- Lowest stage of an oil diffusion pump's jet stack. It encloses the boiling oil, carries the stages above and passes vapour up to them, and feeds the lowest ring jet and a side ejector.
- Datum: boiler floor and pump axis. It enters through a 400 mm bore, which also surrounds its foot.
- The next stage rests on it 390 mm above the floor, centred by a socket of 255.8 mm bore, 18 mm deep. Below that, its skirt widens at 30° from the axis. The jet is the 4 mm gap inside this skirt.
- The ejector nozzle points at the side outlet, 112 mm up. It is Ø62.8 at 150 mm from the axis.
- A 12 mm hexagon bar, flat on the floor 179.5 to 199.5 mm out, marks the outlet's side.
- Oil, 20 mm deep, returns down the wall and must get inside.
- 245 °C, vacuum. Spring load 65 N down; vapour lift 31 N.
- 200 a year; washable.

The loads are small but the shape is large, so this is a 2 mm shell, spun from soft aluminium 3003 and then drilled and milled.

The foot is Ø396, 2 mm clear of the wall. At 245 °C it grows 198 × 23e-6 × 225 = 1.0 mm in radius, so about 1 mm remains. Oil collects in that gap and seals it, then enters through six 8 mm holes near the floor. Above the foot the shell narrows to Ø300, which leaves 50 mm for gas on its way to the outlet.

The neck is Ø255, for 0.4 mm of play a side in the next stage, which lies on its flat top. Thirty 16 mm holes in the neck feed the jet. They have 1.6 times the area of its gap, so the gap does the metering.

A Ø62.9 hole takes the nozzle, which is welded in. The notch for the hexagon bar flares to 23 mm, so its flanks guide the base round. Turned wrongly, the base rides up 12 mm on the bar's side, which shows at once.

The part in CadQuery (millimetres):

```python
"""Jet base. z = 0 is the inner face of its flat top, 388 mm above the boiler floor; FLOOR and CONE_Z count from the pump's bottom edge."""

from math import atan2, radians, tan
import cadquery as cq

BORE = 400
CONE_Z = 200
FLOOR = 88
KEY_AF = 12
KEY_PLAY = 1
KEY_R = 4
SPUN, SPUN_R = 2, 6  # wall and corner radius
JET_ANGLE, SHOULDER_ANGLE = 30, 60  # from the axis
SEAT_W = 25
NECK_H, NECK_Z, SHOULDER_W = 48, -32, 22.5  # these leave ring gaps of 4
FOOT_R, FOOT_H, FLARE_H = BORE / 2 - 2 - SPUN, 31, 35
BASE_R = 148
BASE_H = 388
VAPOUR_HOLE = 16
BASE_HOLES = 30
OIL_HOLE = 8
OIL_HOLES = 6
OIL_HOLE_Z = 7
EJECTOR_SEAT = 62.9
KEY_MOUTH = (3 * KEY_AF + 4 * KEY_PLAY) * tan(radians(30))


def drop(width, angle=JET_ANGLE):
    """Height of a cone that widens by so much."""
    return width / tan(radians(angle))


def stage_head(r):
    """Top of a stage of radius r: flat seat for the next one, neck, shoulder of the ring gap."""
    neck = r - SHOULDER_W
    return [(neck - SEAT_W, 0), (neck, 0), (neck, -NECK_H), (r, -NECK_H - drop(SHOULDER_W, SHOULDER_ANGLE))]


BASE_TOP = FLOOR + BASE_H
BASE = stage_head(BASE_R) + [(BASE_R, FOOT_H + FLARE_H - BASE_H), (FOOT_R, FOOT_H - BASE_H), (FOOT_R, -BASE_H)]

# Corners of the outer face, one wall thickness outside those of the inner face
SHOULDER_LIFT = SPUN * tan(radians(SHOULDER_ANGLE) / 2)
FLARE_LIFT = SPUN * tan(atan2(FOOT_R - BASE_R, FLARE_H) / 2)
LIFTS = [SPUN, SHOULDER_LIFT, SHOULDER_LIFT, FLARE_LIFT, FLARE_LIFT, 0]
SKIN = [(r + SPUN, z + lift) for (r, z), lift in zip(BASE[1:], LIFTS)]


def turned(corners):
    """Solid body of revolution below and inside the corners."""
    return (
        cq.Workplane("XZ")
        .polyline([(0, corners[0][1])] + corners + [(0, corners[-1][1])])
        .close()
        .revolve(360, (0, 0, 0), (0, 1, 0))
    )


def round_corners(body, corners, radius):
    """Fillet the circular edges at the heights of the corners."""
    return (
        body.edges("%CIRCLE")
        .filter(lambda e: any(abs(e.Center().z - z) < 0.01 for _, z in corners))
        .fillet(radius)
    )


def outward(diameter, z):
    """Round cutter from the axis out along +x at height z."""
    return cq.Workplane("YZ", origin=(0, 0, z)).circle(diameter / 2).extrude(BORE)


def drill_radial(body, diameter, z, count):
    """Holes round the axis at height z."""
    drill = outward(diameter, z)
    for k in range(count):
        body = body.cut(drill.rotate((0, 0, 0), (0, 0, 1), (k + 0.5) * 360 / count))
    return body


# Spun wall, open at the seat and at the foot
outer = round_corners(turned(SKIN), [SKIN[1], SKIN[3]], SPUN_R - SPUN)
outer = round_corners(outer, [SKIN[0], SKIN[2], SKIN[4]], SPUN_R + SPUN)
inner = round_corners(turned(BASE[1:]), BASE[1:-1], SPUN_R)
mouth = cq.Workplane("XY", origin=(0, 0, -SPUN)).circle(BASE[0][0]).extrude(3 * SPUN)
part = outer.cut(inner).cut(mouth)

part = drill_radial(part, VAPOUR_HOLE, NECK_Z, BASE_HOLES)
part = drill_radial(part, OIL_HOLE, OIL_HOLE_Z - BASE_H, OIL_HOLES)
part = part.cut(outward(EJECTOR_SEAT, CONE_Z - BASE_TOP))

# Key notch in the foot
notch_h = KEY_AF + KEY_PLAY
notch_top = KEY_MOUTH / 2 - notch_h / tan(radians(60))
notch = (
    cq.Workplane("YZ", origin=(0, 0, -BASE_H))
    .polyline([(-KEY_MOUTH / 2, 0), (KEY_MOUTH / 2, 0), (notch_top, notch_h), (-notch_top, notch_h)])
    .close()
    .extrude(BORE)
    .edges("|X and >Z")
    .fillet(KEY_R)
)

result = part.cut(notch)
```
